- What it does: the turning face of a small motor, with the shaft behind it. A robot's wheel plugs into it.
- Datum: the motor's mounting face, z = 0; the motor's outer face is at z = 23.9, and the motor is 23.8 wide.
- Outer bearing: an ABS bore, 7.8 at z = 23.9 and 7.7 at z = 19.2.
- On the shaft sit a ring magnet (z = 16 to 19) and a gear (below z = 16), both with bores of 5.66 and two flats 4.26 apart. The gear's bore tapers, to 5.57 with flats 4.17 apart at z = 11.8. From there it is round, 3.66 narrowing to 3.5 at an end wall at z = 4.4 with a 1.9 screw hole. The gear's sleeve round this stretch runs in the motor's inner bearing, from z = 3.2 to 7.
- The wheel comes on a cross axle, 4.75 over arms 1.88 thick, that needs 12 mm of depth. Its hub starts at z = 32.1.
- Builders also pin beams on: 4.8 holes with 6.2 x 0.8 counterbores, on an 8 mm grid.
- Load: 0.18 N m stalled; 3 N of wheel load at z = 41.
- Make 200,000 a year.

Disc and shaft are one acetal moulding: no joint between them has to pass the 0.18 N m, and acetal runs dry in an ABS bore.

The shaft steps down toward its end, so magnet and gear slide on from behind. A 7.6 mm journal comes first, with 0.2 mm play, then flats of 5.6 by 4.2, then a 3.6 mm stub with a pilot for the screw that holds both on.

The cross socket goes 12 mm deep, into the journal, so the axle is held inside the bearing's length. That leaves 1.35 mm of wall at the arms' tips. The socket tapers and grips the axle in its last 4 mm or so.

The disc is 23.6 across, just inside the motor's width, and clears its face by 0.3. Four pin holes stand 8 mm from the centre. Between them, four pockets from behind leave a 1.4 mm face, which avoids sinks in a disc 7.8 thick.

CAD program (build123d, mm):

```python
"""Output disc. The output disc with its shaft: a journal, two flats for magnet and gear, and a stub with the hole for the screw that holds both on."""

import math
from functools import cache
from build123d import *

M = 8                      # module
BEAM_H = 7.8
HOLE = 4.8                 # pin hole, at its waist
RECESS, RECESS_DEEP = 6.2, 0.8
CROSS_ARM = 1.8                              # the cross hole grips the arms by 0.08
DRAFT = 0.6
LEAD_IN = 0.3
TAN_DRAFT = math.tan(math.radians(DRAFT))


def turned(points, arc=360):
    """A solid of revolution about Z from (radius, z) corners."""
    with BuildPart() as part:
        with BuildSketch(Plane.XZ):
            Polygon(*points, align=None)
        revolve(axis=Axis.Z, revolution_arc=arc)
    return part.part


def cone(d, start, end, draft=DRAFT):
    """A drafted round along Z, d across at start and narrower toward end."""
    r = d / 2 - abs(end - start) * math.tan(math.radians(draft))
    return turned([(0, start), (d / 2, start), (r, end), (0, end)])


def block(x0, x1, y0, y1, start, end, r=0, draft=DRAFT):
    """A drafted block along Z, of full size at start and narrower toward end."""
    with BuildPart() as part:
        with BuildSketch(Plane.XY.offset(start)):
            with Locations(((x0 + x1) / 2, (y0 + y1) / 2)):
                RectangleRounded(abs(x1 - x0), abs(y1 - y0), r) if r else Rectangle(abs(x1 - x0), abs(y1 - y0))
        extrude(amount=end - start, taper=draft)
    return part.part


def cross(over, arm):
    with BuildSketch() as sketch:
        Rectangle(over + 1, arm)
        Rectangle(arm, over + 1)
        Circle(over / 2, mode=Mode.INTERSECT)
    return sketch.sketch


@cache
def pin_hole():
    """The kit's round hole along Z, with a recess at each end for a pin's collar or lip."""
    step, end = BEAM_H / 2 - RECESS_DEEP, M / 2
    half = [(HOLE / 2 + step * TAN_DRAFT, step), (RECESS / 2, step), (RECESS / 2 + 0.02, end), (0, end)]
    return turned([(r, -z) for r, z in half[::-1]] + [(HOLE / 2, 0)] + half)


SMALL_PILOT = 1.35
OUTPUT_Z = (11.2, 15.6)
DISC_D = 23.6
DISC_Z = 28.1
JOURNAL = 7.6
MAGNET_H = 3
MAGNET_Z = 16
KEY_D = 5.6
KEY_FLATS = 4.2
STUB = 3.6
STUB_END = 4.4
AXLE_FLOOR = 20


def double_d(d, flats):
    with BuildSketch() as sketch:
        Circle(d / 2)
        Rectangle(2 * d, flats, mode=Mode.INTERSECT)
    return sketch.sketch


def flats(more, end):
    """The output shaft's keyed stretch, from the magnet down."""
    with BuildPart() as part:
        add(cone(KEY_D + more, MAGNET_Z, end))
        add(block(-KEY_D, KEY_D, -(KEY_FLATS + more) / 2, (KEY_FLATS + more) / 2, MAGNET_Z, end), mode=Mode.INTERSECT)
    return part.part


back, face = DISC_Z - BEAM_H / 2, DISC_Z + BEAM_H / 2
with BuildPart() as disc:
    add([cone(DISC_D, DISC_Z, end) for end in (back, face)])
    add(cone(JOURNAL, back, MAGNET_Z + MAGNET_H))
    extrude(Pos(0, 0, MAGNET_Z + MAGNET_H) * double_d(KEY_D, KEY_FLATS), amount=-MAGNET_H)
    add(flats(0, OUTPUT_Z[0] + 0.8))
    add(cone(STUB, OUTPUT_Z[0] + 0.8, STUB_END))
    chamfer(disc.edges().group_by(Axis.Z)[0], LEAD_IN)
    with BuildSketch(Plane.XY.offset(back)):
        with PolarLocations(7.2, 4, start_angle=45):
            SlotOverall(6.6, 4)
    extrude(amount=BEAM_H - 1.4, taper=1, mode=Mode.SUBTRACT)
    with Locations((0, 0, DISC_Z)):
        with PolarLocations(M, 4):
            add(pin_hole(), mode=Mode.SUBTRACT)
    flare = 2 * (face - AXLE_FLOOR) * TAN_DRAFT
    loft([Pos(0, 0, AXLE_FLOOR) * cross(HOLE, CROSS_ARM), Pos(0, 0, face) * cross(HOLE + flare, CROSS_ARM + flare)], ruled=True, mode=Mode.SUBTRACT)
    add([cone(2.2, AXLE_FLOOR, OUTPUT_Z[0] + 2.5), cone(SMALL_PILOT + 0.05, STUB_END, STUB_END + 5.6)], mode=Mode.SUBTRACT)

result = disc.part
```
